A street sweeper has two rubber flaps across its brush chamber, one ahead of the roller and one behind. Each is 3 mm thick and hangs on a steel sheet. Your part presses the flap's upper edge evenly against that sheet.

From the middle of the flap, M5 screws sit at 70 and 210 mm to each side, all in one row, with nuts already on the sheet. The rear sheet ends 9 mm above the row. The rear flap sits between side walls 480 mm apart. Below the row the rubber must stay free to bend.

Litter, grit and water strike the part all the time, and staff take it off whenever a flap is worn. Two per machine makes 400 a year.

Screws alone would hold the rubber at four points and let it pull out between them. A flat strip carries their pressure across the 140 mm gaps.

It is laser-cut from 2 mm DC01 steel, 478 mm long, which leaves 1 mm to each side wall. It is 16 mm wide, 8 mm to each side of the screw row. That stays within the sheet's upper edge and supports the screws' 9.5 mm heads, while the rubber below hangs free.

The holes are 5.8 mm for M5, so four screws start easily from underneath. The corners have 2 mm radii.

The strip is zinc-plated, since it is wet and is handled at every flap change. It is the same from both ends and both faces, so it cannot be fitted wrongly, and one part serves both flaps.

The model, in CadQuery:

```python
"""Cross clamp strip."""

import cadquery as cq

WALL_X = 240
CLAMP_T = 2
CLAMP_W = 16
CROSS_FLAP_XS = (-210, -70, 70, 210)

length = 2 * WALL_X - 2
screw_d = 5

result = (
    cq.Workplane("XY")
    .box(length, CLAMP_W, CLAMP_T, centered=(True, True, False))
    .edges("|Z")
    .fillet(2)
    .pushPoints([(x, 0) for x in CROSS_FLAP_XS])
    .circle((screw_d + 0.8) / 2)
    .cutThruAll()
)
```
